This is the pull rod of a spring balancer on a robot arm. It links a spring-loaded piston to an eye on the arm.

- The piston has a 60 mm bore and is pushed backward, away from the eye, with up to 35 kN. Behind its back face there are 18 mm of free room.
- From that back face to the eye's end face is 542 mm.
- The eye has a blind M36 × 3 thread, 49 mm deep, and two M8 set screws that point at the axis, 9.5 mm in from its face.
- Between them the rod slides 250 mm through a greased bronze guide of 60 mm bore with a wiper, in a dusty hall.
- The joint at the eye must never loosen. It is tightened with 500 Nm from the piston's side.
- For assembly, a jack screw presses on the middle of the rod's rear end.
- Yearly number: 400.

A long slide in dust with a steady pull asks for a strong core and a hard skin: 42CrMo4, turned, then hard-chromed.

The shank is 59.92 mm, a sliding fit in the guide. At the rear a 72 mm head, 12 thick, takes the piston's push and leaves 6 mm behind it. Two flats, 65 apart, let a spanner tighten the rod in the eye. The end is plain and flat for the jack.

At the front the rod steps down to M36, so the eye pulls up against a shoulder. 500 Nm gives about 500 / (0.2 × 0.036) = 69 kN, twice the springs' pull, so the joint stays closed. Behind the thread is a 31 mm relief, 14 long. It gives the threading tool its run-out, and the two set screws stand in it without harming the thread. Its 755 mm² see 92 MPa from the tightening.

CAD program (OpenSCAD, mm):

```openscad
// Piston rod, along z toward the eye. The piston's back face is at z = -152, the eye's end face at z = 390.

$fn = 96;

SEAT_CORNER = 11;  // of milled pads
SPRING_BACK = -130;
ROD_D = 60;
ROD_END = 390;
ROD_THREAD = [36, ROD_END + 14, ROD_END + 44];  // diameter, start, end
ROD_RELIEF = 31;
ROD_FLATS = 65;  // across the flats
ROD_FLAT_SIZE = [64, 40];

rod_r = ROD_D / 2 - 0.04;
thread_r = ROD_THREAD[0] / 2;

// (radius, height)
PISTON_ROD = [
    [0, SPRING_BACK - 34],
    [36 - 1, SPRING_BACK - 34],
    [36, SPRING_BACK - 34 + 1],
    [36, SPRING_BACK - 22],
    [rod_r, SPRING_BACK - 22],
    [rod_r, ROD_END - 1.5],
    [rod_r - 1.5, ROD_END],
    [ROD_RELIEF / 2, ROD_END],  // thread relief
    [ROD_RELIEF / 2, ROD_THREAD[1]],
    [thread_r, ROD_THREAD[1]],
    [thread_r, ROD_THREAD[2] - 2.5],
    [thread_r - 2.5, ROD_THREAD[2]],
    [0, ROD_THREAD[2]]
];

module oblong(size, radius) {
    offset(r = radius)
        square([size[0] - 2 * radius, size[1] - 2 * radius], center = true);
}

// What the cutters take away at the machined faces
module milled_flats() {
    for (way = [-1, 1])
        translate([0, way * ROD_FLATS / 2, SPRING_BACK - 28])
            rotate([-way * 90, 0, 0])
                linear_extrude(height = 6)
                    oblong(ROD_FLAT_SIZE, SEAT_CORNER);
}

module rod() {
    difference() {
        rotate_extrude()
            polygon(PISTON_ROD);
        milled_flats();
    }
}

rod();
```
